A single M10 bolt holds a prosthetic foot to its ankle, and passes through a glass-filled nylon beam that is 22.5 mm thick at that point. Nylon creeps, so the bolt would lose its tension over time. A spacer is needed in the beam, between a 30 mm steel washer below and an aluminium block above, to carry the clamping force for the life of the foot. The beam must still be held tight. The hole in the beam can be made to suit, up to 20 mm across. Water gets in. 1,500 a year.

This is a plain tube in compression, and its length is the only delicate size. At 22.35 mm it is 0.15 mm shorter than the nylon. The bolt first squeezes the beam by that amount, which holds it without rattle, and then clamps metal only.

The bore is 10.5 mm, to clear the bolt. With 16 mm outside and a 0.3 mm chamfer, each end bears on about 100 mm², so every 10 kN of clamping force gives 100 MPa on the aluminium block.

Stainless 303 cuts freely and stands the damp. The part is drilled in bright bar, parted off and faced to length, so the outside needs no machining beyond the chamfers that lead it into the hole.

The part in CadQuery (millimetres):

```python
"""Keel sleeve. The foot bolt squeezes the keel a little, and then clamps metal only."""

import cadquery as cq

BLOCK_Z = (51, 69.5)
BOLT_HOLE, BOLT_SEAT_Z, SLEEVE_D, SLEEVE_SQUEEZE = 10.5, 28.5, 16, 0.15

SLEEVE_L, SLEEVE_CHAMFER = BLOCK_Z[0] - BOLT_SEAT_Z - SLEEVE_SQUEEZE, 0.3

result = (
    cq.Workplane("XY")
    .circle(SLEEVE_D / 2)
    .extrude(SLEEVE_L)
    .faces("<Z or >Z")
    .edges()
    .chamfer(SLEEVE_CHAMFER)
    .cut(cq.Workplane("XY").circle(BOLT_HOLE / 2).extrude(SLEEVE_L))
)
```
